A hospital robot's driven hub wheel must move 10 mm up and down from its middle position, and this part guides it. Heights are from the wheel's axis. Two fixed upright shafts, 12 mm thick and 96 mm apart fore and aft, stand 50 mm inboard of the tyre's middle; each takes two bought ball bushes, 21 mm across, 30 mm long and rated at 410 N. The axle is 17 mm thick with flats 14 mm apart, mustn't turn under 12 N m, and is closed in from below by a bar with M5 clearance holes at ±17 mm fore and aft and ±8 mm across. A floor plate lies at 15 to 20 mm, with an opening 54 mm wide, and rubber stops on it reach up to 26 mm. Springs 28 mm across press down round both shafts at 100 mm. The 170 mm tyre carries up to 175 N and pushes with up to 105 N; 3,000 parts are needed a year.

The part has to be wide above the floor plate and narrow through it, so it is a T: arms 128 mm long over a 50 mm stem. The arms start at 36 mm, which leaves 10 mm over the stops.

The tyre's push acts at the floor, far below the bushes, so I space these as widely as the height allows: middles at 51 and 89 mm, the upper ones standing 4 mm proud to centre the springs. The lower pair then takes 105 × 174 / 38 = 480 N, or 240 N each. With about 140 N crosswise from the wheel's overhang that makes about 280 N, against 410.

I saw it from 30 mm aluminium bar, which leaves 4.5 mm beside the bores. Shoulders, axle groove, M5 threads and both bores are milled from one zero, so the shafts and the axle stay square. The groove is 7 mm deep and takes the axle's upper half, whose flat lies against its floor. A 60 × 36 mm window removes idle metal between the bores and leaves 7.5 mm beside each.

The model, in build123d:

```python
"""Carrier. Slides on the two rods; the motor's axle lies in its foot, held by its flats."""

import math
from build123d import *

def four(x, y, at=(0, 0)):
    return [(at[0] + sx * x, at[1] + sy * y) for sx in (1, -1) for sy in (1, -1)]


AXLE_D = 17
AXLE_FLATS = 14
ROD_X = 48
CARRIER_L, CARRIER_T, STEM_W, ARM_LOW, ARM_HIGH = 128, 30, 50, 36, 100  # heights over the axle
WINDOW_L, WINDOW_H, CORNER_R, SHOULDER_R = 60, 36, 7, 3
CLAMP_SCREWS = four(17, 8)  # M5, tightened to 4 N m
BUSH_D = 21
FAR = 400  # well beyond the part
CUT = Mode.SUBTRACT


def tan(degrees):
    return math.tan(math.radians(degrees))


def pin(start, way, length, d, draft=0):
    """A round post of diameter d at its start, that widens by its draft along way."""
    plane = Plane(start, z_dir=way)
    return Solid.make_cone(d / 2, d / 2 + length * tan(draft), length, plane) if draft else Solid.make_cylinder(d / 2, length, plane)


def pins(points, z0, z1, d, draft=0):
    """Upright posts, d across at z0."""
    return [pin((x, y, z0), (0, 0, z1 - z0), abs(z1 - z0), d, draft) for x, y in points]


def drill(plane, points, d, depth=2 * FAR):
    """Holes square to a plane, in the part at hand."""
    add([pin(plane.from_local_coords((u, v, -depth / 2)), plane.z_dir, depth, d) for u, v in points], mode=CUT)


CARRIER_OUTLINE = [(s * x, z) for s, run in ((1, 1), (-1, -1)) for x, z in [(STEM_W / 2, 0), (STEM_W / 2, ARM_LOW), (CARRIER_L / 2, ARM_LOW), (CARRIER_L / 2, ARM_HIGH)][::run]]
GROOVE_W, CLAMP_TAP = AXLE_D + 0.2, 14

with BuildPart() as carrier:
    with BuildSketch(Plane.XZ) as outline:
        Polygon(*CARRIER_OUTLINE, align=None)
        fillet(outline.vertices().filter_by(lambda v: abs(v.Y - ARM_LOW) < 1 and abs(v.X) < STEM_W), SHOULDER_R)
        with Locations((0, (ARM_LOW + ARM_HIGH) / 2)):
            RectangleRounded(WINDOW_L, WINDOW_H, CORNER_R, mode=CUT)
        Rectangle(GROOVE_W, AXLE_FLATS, mode=CUT)
    extrude(amount=CARRIER_T / 2, both=True)
    drill(Plane.XY, [(ROD_X, 0), (-ROD_X, 0)], BUSH_D)
    for z, way in ((ARM_LOW, 1), (ARM_HIGH, -1)):  # lead-ins for the bushes
        add([pin((x, 0, z + way * 0.5), (0, 0, -way), 1, BUSH_D, 45) for x in (ROD_X, -ROD_X)], mode=CUT)
    add(pins(CLAMP_SCREWS, 0, CLAMP_TAP, 5) + pins(CLAMP_SCREWS, 0, CLAMP_TAP + 3, 4.2), mode=CUT)

result = carrier.part
```
